A thigh lever on a worn exoskeleton swings sideways on this knuckle, 25 degrees inward and 90 outward. Datum: the hinge axis, which runs fore and aft; x outward, y up.

Above it is an aluminium fork, 13.9 wide, with 1.5 mm radii in its corners. Its floor is level at y = 4.8 and ends at x = -0.8; from there the outer face climbs inward at 37 degrees from upright. The knuckle must stop on that floor at the inward end of the swing, and on the sloping face just above it at the outward end. A 4 mm hardened pin, held at its ends, passes through.

Below, the lever offers a flat face at x = 0 with two 4 mm dowels at y = -11.2, 10.5 fore and aft of the middle, and two M4 threads at y = -16.3, 5 fore and aft.

At peak the lever brings 17.4 N m about the x axis and 4.8 N m about the y axis, both straight across the pin. Rain and sweat reach it. Make 6,000 a year.

The two moments combine to 18 N m across a pin in a barrel only 13.6 mm long, which presses the bore's ends at about 6M/dL² = 145 MPa, reversing with every step. That wants hard metal, and sweat wants stainless, so it is 420 steel, hardened after moulding. The shape is small and has no flat stock form: barrel, two stop heels and a shouldered tang. Metal injection moulding suits it at 6,000 a year, with the holes finished afterwards.

The barrel is 9 mm across, and its edges are chamfered to clear the fork's round corners. The heels are narrower than the barrel for the same reason; one meets the fork's floor when the leg is in, and the other lies on the sloping face above it when the leg is out.

The tang fills x = -4.5 to 0, so the lever's face lies in line with the pin. The dowels, 21 mm apart, take up to 17.4 / 0.021 = 830 N each, or 66 MPa in shear; the countersunk M4 screws hold the joint shut against the other 4.8 N m. The pin's hole is a slip fit, since a press would strain the hard barrel.

CAD program (CadQuery, mm):

```python
"""Hinge knuckle."""

import math
import cadquery as cq

CLEAR = {2: 2.2, 3: 3.4, 4: 4.5, 5: 5.5}  # ISO 273
SINK = {3: 6.72, 4: 8.96}  # ISO 10642 heads
LEAD_IN = 0.3  # at the mouth of a seat
SLIP = 0.02
SPREAD_DROP, SPREAD_OUT = 56, 14  # the hinge, down from the hip's axis and out from the hip actuator's inner face; they help to set the slope of the fork's outer face
SPREAD_RANGE = (-25, 90)  # inward, and outward for folding
DOWEL_D = 4
SKIN = 1.5
LUG_T = 4
LUG_BEND = 42
BARREL_D = 9
KNUCKLE_L = 13.6
SPREAD_PIN = 4
FORK_FLOOR = 4.8
FORK_R = 1.5
BARREL_EDGE = 0.8
TANG_DOWELS, TANG_SCREWS, TANG_RIMS = (10.5, 11.2), (5, 16.3), (4.2, 5.5)  # to each side and down; the dowels carry the torque into the lever


def polar(r, angle, centre=(0, 0)):
    return (centre[0] + r * math.cos(math.radians(angle)), centre[1] + r * math.sin(math.radians(angle)))


def turned(point, angle):
    return polar(math.hypot(*point), math.degrees(math.atan2(point[1], point[0])) + angle)


def lean(height, angle):
    return height * math.tan(math.radians(angle))


def reamed(body, plane, points, size):
    """Reamed seats through the body, each with a countersunk mouth."""
    return body.copyWorkplane(plane).pushPoints(points).cskHole(size, round(size + 2 * LEAD_IN, 1), 90)


LUG_SLOPE = math.degrees(math.atan2(SPREAD_OUT - SKIN - LUG_T / 2, SPREAD_DROP - LUG_BEND))
DOWEL_POINTS, SCREW_POINTS = ([(way * aside, -drop) for way in (-1, 1)] for aside, drop in (TANG_DOWELS, TANG_SCREWS))


def knuckle_moulding():
    """Its pin lies along z, x points outward and y up. One heel meets the fork's floor at the inward end of the swing, the other the sloping face above it at the outward end."""
    r, edge = BARREL_D / 2, (LUG_T / 2 + 0.25) / math.cos(math.radians(LUG_SLOPE)) - lean(FORK_FLOOR, LUG_SLOPE)
    outer = [turned(polar(s, 90 + LUG_SLOPE, (edge, FORK_FLOOR)), -SPREAD_RANGE[1]) for s in (-0.6, 1.2)]
    inner = [turned((x, FORK_FLOOR + more), -SPREAD_RANGE[0]) for x, more in ((-1.2, -0.6), (-3.5, 0))]
    knuckle = cq.Workplane("XY").cylinder(KNUCKLE_L, r).edges("%CIRCLE").chamfer(BARREL_EDGE)  # barrel and heels clear the round root of the fork
    heel_l = KNUCKLE_L - 2 * FORK_R
    for points in ([(0, 0), (r - 1, -2.7), *outer[::-1]], [(0, 0), *inner, (-r, 0)]):
        heel = cq.Workplane("XY", origin=(0, 0, -heel_l / 2)).polyline(points).close().extrude(heel_l)
        knuckle = knuckle.union(heel)
    neck = cq.Workplane("XY", origin=(-r, -TANG_DOWELS[1], 0)).box(r, TANG_DOWELS[1], KNUCKLE_L, centered=(False, False, True))
    knuckle = knuckle.union(neck)
    for (aside, drop), rim in zip((TANG_DOWELS, TANG_SCREWS), TANG_RIMS):
        tang = cq.Workplane("YZ").center(-drop, 0).slot2D(2 * aside + 2 * rim, 2 * rim, 90).extrude(-r)
        knuckle = knuckle.union(tang)
    return knuckle


knuckle = knuckle_moulding()
knuckle = reamed(knuckle, cq.Workplane("XY", origin=(0, 0, KNUCKLE_L / 2)), [(0, 0)], SPREAD_PIN + SLIP)  # the pin has a head and a clip: a press would split the hard barrel
knuckle = reamed(knuckle, cq.Workplane("YZ"), [(y, z) for z, y in DOWEL_POINTS], DOWEL_D + 0.03)
knuckle = (
    knuckle.copyWorkplane(cq.Workplane("ZY", origin=(-BARREL_D / 2, 0, 0)))
    .pushPoints(SCREW_POINTS)
    .cskHole(CLEAR[4], SINK[4], 90)
)

result = knuckle
```
